Finger and thumb turn this knob to close a clamp gently on glass, with about 0.2 N m. It is fixed for good to a steel screw: behind the knob's front face, a 5.3 mm shank runs to 5.5 mm, then a knurled head 8 mm across to 9.5 mm. At full opening the front face lands on a seat 9.5 mm across, and the casting round that seat rises to the same level, or slightly above it, from about 11 mm off the axis. The knob is wiped with detergent and ethanol at up to 60 °C; yearly need, 50,000.

Wings suit a light, quick turn better than a round rim: over a span of 27 mm, 0.2 N m takes only 200 / 27 = 7.4 N from each finger.

The wings reach 13.5 mm from the axis and would strike the casting if they started at the front face. A neck 10 mm across and 3.5 mm long lifts them clear and meets the seat.

Polypropylene is moulded over the screw's knurled head and locks round it, with 2.5 mm of plastic above the steel. The mould parts under the wings.

The wings are about 6.7 mm thick where they leave the hub and 5.5 mm at the tip, which would sink if solid. A 3.2 mm hole cored into each from below leaves walls of about 1.5 mm beside it and 2 mm above, and stays out of sight.

CAD program (CadQuery, mm):

```python
"""Wing knob."""

import math
import cadquery as cq

DRAFT = 1.5
SLOPE = math.tan(math.radians(DRAFT))
THREAD_ROOM = 0.08
HEAD_THREAD, HEAD_PITCH = 6, 1  # left hand at the knob
WING_SPAN, WING_ROOT, WING_TIP, WING_H, WING_HUB_D, WING_NECK_D, WING_NECK = 27, 7.5, 5.5, 8.5, 12.5, 10, 3.5
WING_HOLE_D, WING_HOLE_AT = 3.2, 9.3
KNURL_D = 8
KNURL_L = 4
WING_SEAT = 5.5


def blank_d(d, pitch):
    """The diameter on which a thread is rolled."""
    return d - 0.65 * pitch - THREAD_ROOM


def turned(outline):
    """A round body from its (radius, place along the axis) outline."""
    return cq.Workplane("XZ").polyline(outline).close().revolve(360, (0, 0, 0), (0, 1, 0))


def screw_head(d, pitch, seat):
    """Outline of a screw's head end; the knob's face is at 0."""
    r, head, top = blank_d(d, pitch) / 2, KNURL_D / 2, seat + KNURL_L
    return [(0, 0), (r, 0), (r, seat - 0.3), (r + 0.3, seat), (head - 0.3, seat), (head, seat + 0.3), (head, top - 0.3), (head - 0.3, top), (0, top)]


def wing_holes():
    cone = cq.Solid.makeCone(WING_HOLE_D / 2, WING_HOLE_D / 2 - 0.2, WING_H - 2)
    return (
        cq.Workplane("XY", origin=(0, 0, WING_NECK))
        .rarray(2 * WING_HOLE_AT, 1, 2, 1)
        .eachpoint(lambda loc: cone.moved(loc), True)
    )


def wing_knob_form():
    """The wing knob with the screw's room filled."""
    tip = WING_SPAN / 2
    plan = (
        cq.Sketch()
        .polygon([
            (tip, WING_TIP / 2), (0, WING_ROOT / 2), (-tip, WING_TIP / 2),
            (-tip, -WING_TIP / 2), (0, -WING_ROOT / 2), (tip, -WING_TIP / 2),
            (tip, WING_TIP / 2),
        ])
        .circle(WING_HUB_D / 2)
        .clean()
        .reset()
        .vertices()
        .fillet(2.3)
    )
    wings = (
        cq.Workplane("XY", origin=(0, 0, WING_NECK))
        .placeSketch(plan)
        .extrude(WING_H, taper=DRAFT)
        .faces(">Z").edges().fillet(0.9)
    )
    neck = turned([(0, 0), (WING_NECK_D / 2 - WING_NECK * SLOPE, 0), (WING_NECK_D / 2, WING_NECK), (0, WING_NECK)])
    return (
        wings.union(neck)
        .faces("<Z").edges().fillet(0.3)
        .edges("%CIRCLE").filter(lambda e: math.isclose(e.radius(), WING_NECK_D / 2, rel_tol=1e-6)).fillet(0.5)
        .cut(wing_holes())
    )


result = wing_knob_form().cut(turned(screw_head(HEAD_THREAD, HEAD_PITCH, WING_SEAT)))
```
